- Closes one end of the folded steel channel that houses a bus plug switch, and keeps its long walls square while a pole pulls the handle with up to 150 N.
- Datum: middle of the channel's inner floor, in the plane of the finished box's end; x inward, z up.
- Channel: 1.5 mm steel, 217 mm wide inside, inside corners of 1.5 mm radius. Its cut edges lie at x 3, its rim at z 139.5, where a flat cover rests.
- At one end of the box, a conduit hole in the front wall is centred at x 35, z 38.5. Its locknut needs a flat seat of 63 mm diameter inside that wall.
- Round feet of a moulded base stand on the floor from x 21 inward.
- Indoors, dry.
- 3,000 a year, two per box.

The wall must close the channel, stiffen it and leave a conduit locknut flat. It is laser cut and bent from 1.5 mm DC01, spot welded into the channel and powder coated with it.

- **Three flanges** lie inside the floor and both sides. They reach 16 mm in from the outer face, which gives a 13 mm lap for the welds and stays 5 mm clear of the base's feet.
- **Bends** have a 3 mm outside radius, so the channel's edges meet the wall where its flat flanges begin.
- **Lower corners** are open: the floor flange is 211 mm wide and the side flanges start 3 mm up. This clears the channel's own bends and keeps the wall's bends apart.
- **The scallop** in one side flange follows the 63 mm locknut seat, to 3.5 mm from the outer face.
- **One shape serves both ends.** Turned round, the scallop lies unused at the rear.
- **The top edge** is plain and flush with the rim, so the cover rests on both.

CAD program (CadQuery, mm):

```python
"""End wall. Its outer face is x = 0; three flanges lap the inside of the box.

x runs outward, against the brief's, so the flanges lie at negative x; z = 0 is the channel's inner floor.
CONDUITS count from the middle of the box's length; their heights and FLOOR count from 75 below its underside.
"""

import cadquery as cq

SHEET = 1.5
LENGTH, WIDTH, DEPTH, STAND = 430, 220, 141, 75
FLOOR = STAND + SHEET
WALL = -WIDTH / 2 + SHEET
END_FLANGE = 16
CONDUITS = [(115, 126, 44), (180, 115, 50)]  # x, z, d: NEMA 250 trade sizes 1-1/4 and 1-1/2
LOCKNUT_SEAT = 63  # for a 1-1/2 conduit locknut


def block(length, width, height, z):
    """A block from the flanges' free edges towards the wall, centred on y, with its underside at z."""
    return cq.Workplane("XY", origin=(-END_FLANGE, 0, z)).box(
        length, width, height, centered=(False, True, False)
    )


side, high = -WALL - SHEET / 2, DEPTH - SHEET

# wall with its two side flanges
sides = (
    block(END_FLANGE, -2 * WALL, high - 2 * SHEET, 2 * SHEET)
    .edges("|Z and >X")
    .fillet(2 * SHEET)
    .cut(
        block(END_FLANGE - SHEET, -2 * WALL - 2 * SHEET, high - 2 * SHEET, 2 * SHEET)
        .edges("|Z and >X")
        .fillet(SHEET)
    )
)

# wall with its bottom flange
bottom = (
    block(END_FLANGE, WIDTH - 6 * SHEET, high, 0)
    .edges("|Y and >X and <Z")
    .fillet(2 * SHEET)
    .cut(
        block(END_FLANGE - SHEET, WIDTH - 6 * SHEET, high - SHEET, SHEET)
        .edges("|Y and >X and <Z")
        .fillet(SHEET)
    )
)

x, z, _ = CONDUITS[1]
seat = (
    cq.Workplane("XZ", origin=(0, -side, 0))
    .center(x - LENGTH / 2, z - FLOOR)
    .circle(LOCKNUT_SEAT / 2)
    .extrude(SHEET, both=True)
)

result = sides.union(bottom).cut(seat)  # the locknut lies flat on the channel's front wall
```
